We need the moving saddle of a roofed slide stage, 600 a year. x and y are from its middle, z from the stage's underside.

It stands on four guide blocks, 34 wide, tops at z 52, centred at (±42, ±35), each with four M4 threads 5 deep on 26 × 26. The tooling plate lies at z 95: M6 at (±75, ±55), 6 mm pins at (±75, 0). Between them is the stage's cover, so the only way out is a slot at |x| 60 to 65, from z 64.5 to 79.7.

A 30 wide belt of 5 mm pitch, teeth down, land at z 61.9, ends here. Two caps 40 long, centred at y 12 and 53, hold it. They stand at z 59.4 on M3 screws at x ±18.5, 25 apart along y, and centre on a 30.5 wide seat.

At one end of travel an idler 34.2 wide reaches in from −y to y −15, as high as z 64.5.

Loads: 40 kg with its centre 150 above the plate; 765 N from the belt; 4 kN from end buffers at (±28, z 70). Length at most 146.

The shape is nearly constant along the travel, so I extrude it in 6063-T6, saw it to 146 and mill the working faces.

Legs over the blocks rise to a deck at z 78. From there wings 8.5 thick pass through the slots, 5 above the frame and about 1.7 below the cover, and carry bars 13 wide up to z 95. Half the payload, 196 N, hangs only 16 outside each leg, so its weight barely stresses the wings. A 15 by 16 void between the block screws saves weight in each leg.

The right blocks touch a 3 mm shoulder; the left ones have 0.5 of float.

The belt lies in an open trough on a ridge 30.5 wide, with eight grooves for each end. At 765 N each tooth carries 32 N per centimetre of width. The groove edges are broken so that they don't cut the belt.

From y −8 to the idler end the trough's floor is cut away, 44 wide, to pass over the idler. The saddle is tumbled and anodised.

The model, in CadQuery:

```python
"""Carriage."""

import math
import cadquery as cq

PITCH = {3: 0.5, 4: 0.7, 5: 0.8, 6: 1.0}
TAP_DRILL = {3: 2.5, 4: 3.3, 5: 4.2, 6: 5.0}
CLEARANCE = {3: 3.4, 4: 4.5, 5: 5.5, 6: 6.6}
COUNTERBORE = {4: 8, 5: 10, 6: 11}
MOUTH = 0.4  # lead-in of tapped and reamed holes
EDGE = 0.5  # chamfer on machined edges
STOCK = 0.5  # left on the extrusions where they are milled
DIE_R = 0.5  # least corner of an extrusion
LENGTH = 510
FLUTE_W = 1.2
FLUTE_DEPTH = 0.4
RAIL_X = 42
SEAT_Z = 24
SHOULDER_H = 3
FLOAT = 0.5
BLOCK_W = 34
BLOCK_H = 28
BLOCK_HOLES = 26
BLOCK_Y = 35
BLOCK_TOP = SEAT_Z + BLOCK_H
CARRIAGE_L = 146
BAR_X, BAR_W, BAR_TOP, BAR_BOTTOM = 75, 13, 95, 67.5
BAR_FLUTE_Z = 71
BAR_HOLE_PITCH, BAR_THREAD, BAR_DOWEL_D, BAR_MOUTH = 55, 12, 6, 0.8  # M6 payload holes and 6 H7 dowel holes
DECK_TOP, WING_Z, WING_R = 78, 69.5, 4
TROUGH_X, LEG_VOID_W, LEG_WALL = 22, 15, 5  # the belt lies in an open trough between the legs
IDLER_ROOM_R = 6.5  # corners of the cut-out in the trough's floor, which passes over the idler
BLOCK_SINK = 5.3
SHAFT_Z = 41
BELT_PITCH = 5
BELT_W = 30
PULLEY_TEETH = 27
BELT_LAND = 0.57
LEAD = PULLEY_TEETH * BELT_PITCH
PITCH_R = LEAD / math.tau
TIP_D = 2 * (PITCH_R - BELT_LAND)
CLAMP_TEETH, CLAMP_GROOVE_W, CLAMP_GROOVE_DEPTH, CLAMP_EDGE, CLAMP_GAP = 8, 3.2, 2.2, 0.3, 1
CLAMP_L = CLAMP_TEETH * BELT_PITCH
CLAMP_OFFSET = CARRIAGE_L / 2 - CLAMP_L - CLAMP_GAP / 2  # from the carriage's middle to where the belt's ends meet
CLAMP_START = CLAMP_OFFSET - CLAMP_L - CLAMP_GAP / 2
RIDGE_W, RIDGE_H, RIDGE_TOP = BELT_W + 0.5, 2.5, round(SHAFT_Z + TIP_D / 2, 1)
CLAMP_Z = RIDGE_TOP - RIDGE_H
CLAMP_SCREW_X, CLAMP_SCREW_Y = 18.5, 12.5
SIDES = (-1, 1)
BLOCK_SPOTS = [(side * RAIL_X, end * BLOCK_Y) for side in SIDES for end in SIDES]
BLOCK_SCREW_SPOTS = [(x + side * BLOCK_HOLES / 2, y + end * BLOCK_HOLES / 2) for x, y in BLOCK_SPOTS for side in SIDES for end in SIDES]
PAYLOAD_SPOTS = [(side * BAR_X, end * BAR_HOLE_PITCH) for side in SIDES for end in SIDES]
PAYLOAD_DOWEL_SPOTS = [(side * BAR_X, 0) for side in SIDES]
CLAMP_SCREW_SPOTS = [(side * CLAMP_SCREW_X, end * CLAMP_SCREW_Y) for side in SIDES for end in SIDES]
CLAMP_MIDDLES = [CLAMP_OFFSET + end * (CLAMP_L + CLAMP_GAP) / 2 for end in SIDES]
CLAMP_THREAD_SPOTS = [(x, middle + y) for middle in CLAMP_MIDDLES for x, y in CLAMP_SCREW_SPOTS]
CLAMP_GROOVES = [CLAMP_OFFSET + (k + 0.5) * BELT_PITCH for k in range(-CLAMP_TEETH, CLAMP_TEETH)]
UP = (True, True, False)


def symmetric(half):
    """A closed outline from its right half, given as (x, z, corner radius) from the bottom up."""
    corners = half + [(-x, z, r) for x, z, r in reversed(half)]
    points = [cq.Vector(x, z) for x, z, _ in corners]
    outline = cq.Workplane("XZ")
    for i, (_, _, r) in enumerate(corners):
        corner = points[i]
        back = (points[i - 1] - corner).normalized()
        ahead = (points[(i + 1) % len(points)] - corner).normalized()
        half_angle = back.getAngle(ahead) / 2
        start = corner + back * (r / math.tan(half_angle))
        outline = outline.lineTo(start.x, start.y) if i else outline.moveTo(start.x, start.y)
        if r:
            middle = corner + (back + ahead).normalized() * (r / math.sin(half_angle) - r)
            end = corner + ahead * (r / math.tan(half_angle))
            outline = outline.threePointArc((middle.x, middle.y), (end.x, end.y))
    return outline.close()


def flute(x, z):
    """Corners of a fine groove in an upright face, from the bottom up."""
    return [(x, z - FLUTE_W / 2, 0), (x - FLUTE_DEPTH, z, 0), (x, z + FLUTE_W / 2, 0)]


def carriage_extrusion():
    """The saddle and its two bars as extruded, with stock on the bar tops, the block seats and the belt's seat."""
    r, bar_in, bar_out = DIE_R, BAR_X - BAR_W / 2, BAR_X + BAR_W / 2
    block_in, block_out, ridge_x = RAIL_X - BLOCK_W / 2, RAIL_X + BLOCK_W / 2, RIDGE_W / 2 + STOCK
    leg = [(block_in + STOCK, BLOCK_TOP - SHOULDER_H, r), (block_in + STOCK, BLOCK_TOP - STOCK, r), (block_out, BLOCK_TOP - STOCK, r), (block_out, WING_Z, 2)]
    bar = [(bar_in, WING_Z, 1), (bar_in + 2, BAR_BOTTOM, 1), (bar_out, BAR_BOTTOM, r), *flute(bar_out, BAR_FLUTE_Z),
           (bar_out, BAR_TOP + STOCK, r), (bar_in, BAR_TOP + STOCK, r), (bar_in, DECK_TOP, WING_R)]
    trough = [(TROUGH_X, DECK_TOP, 1), (TROUGH_X, CLAMP_Z + STOCK, r), (ridge_x, CLAMP_Z + STOCK, r), (ridge_x, RIDGE_TOP + STOCK, r)]
    voids = (
        cq.Workplane("XZ")
        .pushPoints([(side * RAIL_X, (BLOCK_TOP + DECK_TOP) / 2) for side in SIDES])
        .box(LEG_VOID_W, DECK_TOP - BLOCK_TOP - 2 * LEG_WALL, LENGTH)
        .edges("|Y")
        .fillet(3)
    )
    return symmetric(leg + bar + trough).extrude(CARRIAGE_L / 2, both=True).cut(voids)


def clamp_groove():
    """The seat of one of the belt's teeth, with its edges broken."""
    r, c = CLAMP_GROOVE_W / 2, CLAMP_EDGE
    return (
        cq.Workplane("YZ")
        .moveTo(r, r - CLAMP_GROOVE_DEPTH)
        .lineTo(r, -c)
        .lineTo(r + c, 0)
        .lineTo(-r - c, 0)
        .lineTo(-r, -c)
        .lineTo(-r, r - CLAMP_GROOVE_DEPTH)
        .threePointArc((0, -CLAMP_GROOVE_DEPTH), (r, r - CLAMP_GROOVE_DEPTH))
        .close()
        .extrude(TROUGH_X, both=True)
    )


def level(z):
    return cq.Workplane("XY", origin=(0, 0, z))


carriage = (
    carriage_extrusion()
    .cut(level(BAR_TOP).box(2 * (BAR_X + BAR_W), LENGTH, 2 * STOCK, centered=UP))
    .faces(">Z")
    .edges()
    .chamfer(EDGE)
)

# block seats; only the right shoulder touches its blocks
carriage = carriage.cut(
    level(BLOCK_TOP - SHOULDER_H)
    .pushPoints([(RAIL_X + 1, 0), (FLOAT - RAIL_X - 1, 0)])
    .box(BLOCK_W + 2, LENGTH, 2 * SHOULDER_H)
)

# the belt's seat
carriage = carriage.cut(level(RIDGE_TOP).box(2 * TROUGH_X, LENGTH, 2 * STOCK, centered=UP))

# the caps stand beside it
carriage = carriage.cut(
    level(CLAMP_Z)
    .pushPoints([(side * (TROUGH_X + RIDGE_W / 2) / 2, 0) for side in SIDES])
    .box(TROUGH_X - RIDGE_W / 2, LENGTH, RIDGE_H, centered=UP)
)

groove = clamp_groove()
for y in CLAMP_GROOVES:
    carriage = carriage.cut(groove.translate((0, y, RIDGE_TOP)))

# room for the idler
carriage = carriage.cut(
    cq.Workplane("XY", origin=(0, CLAMP_START - CARRIAGE_L / 2, 0))
    .box(2 * TROUGH_X, CARRIAGE_L, DECK_TOP, centered=UP)
    .edges("|Z")
    .fillet(IDLER_ROOM_R)
)

carriage = (
    carriage.copyWorkplane(level(CLAMP_Z))
    .pushPoints(CLAMP_THREAD_SPOTS)
    .cskHole(3, 3 + 2 * MOUTH, 90)
)
carriage = (
    carriage.copyWorkplane(level(DECK_TOP))
    .pushPoints(BLOCK_SCREW_SPOTS)
    .cboreHole(CLEARANCE[4], COUNTERBORE[4], BLOCK_SINK)
)
carriage = (
    carriage.copyWorkplane(level(BAR_TOP))
    .pushPoints(PAYLOAD_SPOTS)
    .cskHole(6, 6 + 2 * BAR_MOUTH, 90, BAR_THREAD)
)
carriage = (
    carriage.copyWorkplane(level(BAR_TOP))
    .pushPoints(PAYLOAD_SPOTS)
    .hole(TAP_DRILL[6], BAR_THREAD + 3 * PITCH[6])
)
carriage = (
    carriage.copyWorkplane(level(BAR_TOP))
    .pushPoints(PAYLOAD_DOWEL_SPOTS)
    .cskHole(BAR_DOWEL_D, BAR_DOWEL_D + 2 * BAR_MOUTH, 90, BAR_THREAD + 1)
)

result = carriage
```
